A thumb-operated part is to lock punch pliers shut in the drawer and, when off, limit how far they open. Datum: pivot axis, x toward the handles, z up.

It turns in two round-bottomed notches, 2.6 mm wide, at (1.5, 13), in plates 12.4 mm apart inside and 16.4 mm outside. Their mouths, 2 mm wide and facing 45° up toward the handles, are open until it is in, then closed over it. Between the plates lies the moving lever's 12 mm wide back. Its edges are rounded to a 4 mm radius, and the flat 4 mm between them lies 8.7 mm from the pivot. It slants 37° with the tool open and 29.5° fully squeezed.

The far plate has 2.6 mm holes at (−1.2, 6.9) and (6.2, 8.3) to hold the off and locked positions. The plates' upper edges run from (2, 15.8) through (−5, 19.3) to (−15, 22.7).

The spring opens the lever with 0.6 N m when open and 0.87 N m when shut. Someone may also pull a handle open with 135 N, 110 mm out. Indoor use, 100,000 a year.

One stamping can pivot, lock and hold itself, so I use 1.5 mm C45 strip, bent soft, then hardened and tempered to about 45 HRC, zinc plated, and baked straight after plating so that hydrogen doesn't crack it. Two lugs, 2 mm wide, sit in the notches, and a 12.2 mm neck lies between the plates. Flat on the lever's back, the latch is the opening stop: 135 N × 110 mm / 9 mm puts about 1.65 kN on the lugs. Each lug's 825 N bends the strip over the edge of the back's flat, 4.2 mm inside the plate. Shared evenly over the strip's 7.8 mm from heel to knee bend, that is 825 × 4.2 / (7.8 × 1.5² / 6), or about 1.2 GPa, and more near the lugs. At 45 HRC the steel yields at about 1.3 GPa, so a full pull may leave the latch bent. Pull a sample open with 135 N before the dies are cut; if it stays bent, it needs thicker strip and wider notches. The notches must then lie half the added thickness farther out, square to the open lever's back, and the finger's holes move with them. Otherwise the pliers open less and the heel jams: with 2 mm strip its corner reaches 1.97 mm.

Behind the lug axis a heel reaches 1.7 mm, or 1.86 mm to its corner. Fully squeezed, the lever's back lies 1.84 mm from that axis, so the heel just passes, using the notch play. It comes to rest about 10° past dead centre, when the 19.6 mm wide thumb tab meets the plates' edges. The spring then presses with about 110 N and keeps it there.

A slot frees a 1.8 mm wide finger outside the far plate. Its round pad clicks 0.3 mm deep into either hole. The finger is highly stressed and needs a cycling test.

The model, in FreeCAD:

```python
"""Latch. The origin is the middle of the lug axis, at (1.5, 13) from the pivot; x runs along the shank to the knee, 37° up when off and open."""

import FreeCAD as App
import Part
from FreeCAD import Vector
from math import cos, radians, sin, tan


def polar(length, angle, start=(0, 0)):
    """The point of the side view that lies length from start, at angle."""
    return start[0] + length * cos(radians(angle)), start[1] + length * sin(radians(angle))


def at(side, angle=0, y=0):
    """A place in the side view, turned counter-clockwise by angle."""
    return App.Placement(Vector(side[0], y, side[1]), App.Rotation(Vector(0, 1, 0), -angle))


SHEET = 2
WAIST_W = 12
PLAY = 0.4  # between the plates and what turns in them
JOINT_W = WAIST_W + PLAY + 2 * SHEET
LATCH_T, LATCH_BEND_R, KNEE, KNEE_ANGLE, TAB_L = 1.5, 2.25, 8.1, 67, 8.6
TAB_R, LUG_W, LUG_R, HEEL, NECK_END = 5, 2, 0.3, 1.7, 5.7
NECK_W, LATCH_W = WAIST_W + PLAY / 2, JOINT_W - 1
FINGER_W, SLOT_END, FINGER_KINK, FINGER_DIP, FINGER_L = 1.8, 4.5, 1, 25, 7.5
PAD_D = 4
CLICK_DEPTH = 0.3
PAD, PAD_Y = polar(FINGER_L, 180 + FINGER_DIP, (FINGER_KINK, 0)), JOINT_W / 2 - CLICK_DEPTH
FINGER_OUT = PAD_Y + PAD_D
FINGER_IN = FINGER_OUT - FINGER_W


def bend(corner, before, after):
    """Start, middle and end of the bend at a corner, each as (point, angle)."""
    radius, turn = LATCH_BEND_R + LATCH_T / 2, after - before
    reach = radius * tan(radians(abs(turn) / 2))
    start = polar(-reach, before, corner)
    middle = polar(2 * radius * sin(radians(abs(turn) / 4)), before + turn / 4, start)
    return [(start, before), (middle, before + turn / 2), (polar(reach, after, corner), after)]


def strip(path, near, far):
    """Bent sheet from y = near to far; lines and bends take turns along its path."""
    upper = [polar(LATCH_T / 2, angle + 90, point) for point, angle in path]
    lower = [polar(LATCH_T / 2, angle - 90, point) for point, angle in path]
    upper = [Vector(x, near, z) for x, z in upper]
    lower = [Vector(x, near, z) for x, z in lower]
    outline = []
    for side, following in ((upper, lower[-1]), (lower[::-1], upper[0])):
        for i in range(0, len(side), 3):
            outline.append(Part.makeLine(side[i], side[i + 1]))
            if i + 3 < len(side):
                outline.append(Part.Arc(*side[i + 1:i + 4]).toShape())
        outline.append(Part.makeLine(side[-1], following))
    return Part.Face(Part.Wire(outline)).extrude(Vector(0, far - near, 0))


def edges_along(shape, direction):
    """The straight edges of shape that are parallel to direction."""
    return [
        e
        for e in shape.Edges
        if isinstance(e.Curve, Part.Line)
        and e.tangentAt(e.FirstParameter).cross(direction).Length < 1e-6
    ]


knee = (KNEE, 0)
tab = at(knee, KNEE_ANGLE)

# The shank and, beside it, the finger; both run up into the tab
rise = bend(knee, 0, KNEE_ANGLE) + [(polar(TAB_L, KNEE_ANGLE, knee), KNEE_ANGLE)]
shank = strip([((-HEEL, 0), 0)] + rise, -LATCH_W / 2, FINGER_IN)
finger = strip([(PAD, FINGER_DIP)] + bend((FINGER_KINK, 0), FINGER_DIP, 0) + rise, FINGER_IN, FINGER_OUT)
latch = shank.fuse(finger).removeSplitter()

# The tab's round top, and the slot that frees the finger
latch = latch.makeFillet(TAB_R, edges_along(latch, tab.Rotation.multVec(Vector(0, 0, 1))))
near, far, bottom = LATCH_W / 2, FINGER_IN, -2 * KNEE
slot_start, round_start = SLOT_END - 2 * TAB_L, SLOT_END - (far - near) / 2
slot_round = Part.Arc(
    Vector(round_start, near, bottom),
    Vector(SLOT_END, (near + far) / 2, bottom),
    Vector(round_start, far, bottom),
).toShape()
slot_sides = Part.makePolygon([
    Vector(round_start, far, bottom),
    Vector(slot_start, far, bottom),
    Vector(slot_start, near, bottom),
    Vector(round_start, near, bottom),
])
slot = Part.Face(Part.Wire([slot_round] + slot_sides.Edges)).extrude(Vector(0, 0, 4 * KNEE))
slot.Placement = tab
latch = latch.cut(slot)

# The pad's seam is turned into the finger
pad = Part.makeCylinder(PAD_D / 2, LATCH_T)
pad.Placement = at(PAD, FINGER_DIP, PAD_Y + PAD_D / 2) * App.Placement(
    Vector(0, 0, -LATCH_T / 2), App.Rotation(Vector(0, 0, 1), 45)
)
latch = latch.fuse(pad).removeSplitter()

# Heel and neck lie between the plates, and leave a lug on each side
for start, end in ((-2 * HEEL, -LUG_W / 2), (LUG_W / 2, NECK_END)):
    for y in (-LATCH_W / 2, NECK_W / 2):
        latch = latch.cut(
            Part.makeBox(end - start, (LATCH_W - NECK_W) / 2, 2 * LATCH_T, Vector(start, y, -LATCH_T))
        )
latch = latch.removeSplitter()
lug_edges = [
    e
    for e in edges_along(latch, Vector(0, 0, 1))
    if LUG_R - HEEL < e.CenterOfMass.x < NECK_END + LUG_R
]
latch = latch.makeFillet(LUG_R, lug_edges)

result = latch
Part.show(result)
```
